Along the top of an oil tank's rear wall, 5 mm thick, a flat ledge must carry the bolted lid and its seal. Measured outward from the wall's inner face, the 16 mm seal is centred at 24 mm, the lid's M10 fixings lie at 42 mm, and a 12 mm stop strip ends at 70 mm; the ledge fits between two side ledges 1340 mm apart. The 17 fixings are pitched at 79 mm about the middle, but at 0 and ±316 mm a wall post stands directly below, so no nut can be reached there; inside pressure pulls each fixing with 0.6 kN, outdoors, on 300 tanks a year.

Everything the ledge carries lies within 70 mm of the wall's inner face, so a standard 70 x 10 mm flat bar in S235 fits without trimming its width. It is sawn to 1340 mm, drilled, welded over the wall's top edge and painted with the tank.

Fourteen 12 mm holes take M10 bolts with 1 mm of play all round, which absorbs some welding distortion. The three places above the posts stay solid, because welded studs go there instead.

The bar overhangs the wall. Pressure bends each 79 mm length with 0.6 kN at 37 mm from the wall's outer face: 22 N m over 1317 mm³ is about 17 MPa. The 5 mm wall below is weaker: its middle lies 39.5 mm from the bolts, and 23.7 N m over its 329 mm³ is at most 72 MPa, still far below the 235 MPa at which S235 yields. The bar's own bending moves the bolts by less than 0.01 mm, but the wall lets it twist between the posts. In the widest gap, 354 mm from the last post to the side ledge, 300 N mm on each millimetre turns it by 0.0028 rad even without the wall's help (torsion constant 21 200 mm⁴, G 80 GPa). That is about 0.1 mm at the bolts, which the seal, squeezed by 2 mm, can follow.

The part in build123d (millimetres):

```python
"""Rear rim."""

from math import acos, sin, tan
from build123d import *

SIDES = (-1, 1)
TANK_X = 675
TANK_Y = 635
TANK_T = 5
INNER_X, INNER_Y = TANK_X - TANK_T, TANK_Y - TANK_T
RIM_W = 70
RIM_T = 10
LID_PITCH, LID_HOLE = 79, 12
LID_XS, LID_YS = [k * LID_PITCH for k in range(-9, 10)], [40 + k * LID_PITCH for k in range(9)]
REAR_STIFFENER_XS = [k * 4 * LID_PITCH for k in (-1, 0, 1)]
LID_BOLTS = [(s * LID_XS[-1], y) for s in SIDES for y in LID_YS] + [(x, LID_YS[-1]) for x in LID_XS[1:-1] if x not in REAR_STIFFENER_XS]


def outline(points):
    """A face through (x, y) or (x, y, corner radius)."""
    if sum(a[0] * b[1] - a[1] * b[0] for a, b in zip(points, [*points[1:], points[0]])) < 0:
        points = points[::-1]
    corners = []
    for k, point in enumerate(points):
        here = Vector(*point[:2])
        if len(point) < 3 or not point[2]:
            corners.append([here])
            continue
        a, b = ((Vector(*points[n % len(points)][:2]) - here).normalized() for n in (k - 1, k + 1))
        half, r = acos(a.dot(b)) / 2, point[2]
        corners.append([here + a * (r / tan(half)), here + (a + b).normalized() * (r / sin(half) - r), here + b * (r / tan(half))])
    edges = []
    for corner, following in zip(corners, [*corners[1:], corners[0]]):
        if len(corner) == 3:
            edges.append(Edge.make_three_point_arc(*corner))
        if (following[0] - corner[-1]).length > 1e-6:
            edges.append(Edge.make_line(corner[-1], following[0]))
    return Face(Wire(edges))


def oblong(x0, x1, y0, y1, r=0):
    return [(x0, y0, r), (x1, y0, r), (x1, y1, r), (x0, y1, r)]


corners = oblong(-INNER_X, INNER_X, 0, RIM_W)
t = RIM_T
holes = [(x, y - INNER_Y, LID_HOLE) for x, y in LID_BOLTS if abs(x) < INNER_X]

with BuildPart() as piece:
    with BuildSketch():
        add(outline(corners))
        for x, y, d in holes:
            with Locations((x, y)):
                Circle(d / 2, mode=Mode.SUBTRACT)
    extrude(amount=t)

result = piece.part
```
